- Fixed half of a telescoping shield that keeps wafer chips out of a bellows.
- All heights are from the seat it stands on, a recess 55 mm across.
- Flange inside its foot: three lands, each 5 mm wide and 3.5 mm high, on a 49.28 mm diameter, 120° apart; above them 48.6 mm, with a 15° lead-in cone onto each land. The sleeve must hold on these and pull off by hand for wiping.
- Bellows: 44.5 mm outside, may bow 1.3 mm sideways.
- Moving sleeve outside it: 54 mm bore. Its lower edge goes from 32.5 mm (door open) to 72.5 mm (full stroke); when open, its bore starts to narrow at 76.8 mm.
- The sleeves must never touch and must always overlap by 2 mm.
- 1e-8 mbar, 120 °C bake, no lubricant.
- 400 a year.

Bellows and moving sleeve leave a ring-shaped space between 44.5 and 54 mm for this part. A tube of 50.8 mm outside and 49.2 mm inside stands 2.35 mm off the bellows, more than it can bow, and 1.6 mm off the outer sleeve.

The height has a narrow window: at least 74.5 mm to overlap at full stroke, and less than 76.8 mm to stay out of the narrowing bore when open. I make it 76 mm, which gives 3.5 mm of overlap.

It is turned from 304 with a 0.8 mm wall and polished, so it wipes clean. No screws are needed: the bore is 0.08 mm smaller than the lands, and four slits, 0.6 mm wide and 7 mm high, let the foot spring over them. The slits must be turned clear of the lands when it is pushed on. The foot is chamfered outside.

The part in OpenSCAD (millimetres):

```openscad
// Lower sleeve.

$fn = 192;

LOWER_D = 50.8;
LOWER_L = 76;
LOWER_WALL = 0.8;
FOOT_CHAMFER = [0.5, 1.6];  // across, up
SLIT_W = 0.6;
SLIT_L = 7;
LOWER_BORE = LOWER_D - 2 * LOWER_WALL;
eps = 0.01;

// Revolves an outline of [diameter, z] points about z.
module turned(points) {
    rotate_extrude()
        polygon([for (p = points) [p[0] / 2, p[1]]]);
}

across = FOOT_CHAMFER[0];
up = FOOT_CHAMFER[1];

difference() {
    turned([
        [LOWER_BORE, 0],
        [LOWER_D - 2 * across, 0],
        [LOWER_D, up],
        [LOWER_D, LOWER_L],
        [LOWER_BORE, LOWER_L]
    ]);
    for (a = [0 : 90 : 270])
        rotate([0, 0, a])
            translate([(LOWER_BORE - SLIT_L) / 2, -SLIT_W / 2, -eps])
                cube([SLIT_L, SLIT_W, SLIT_L + eps]);
}
```
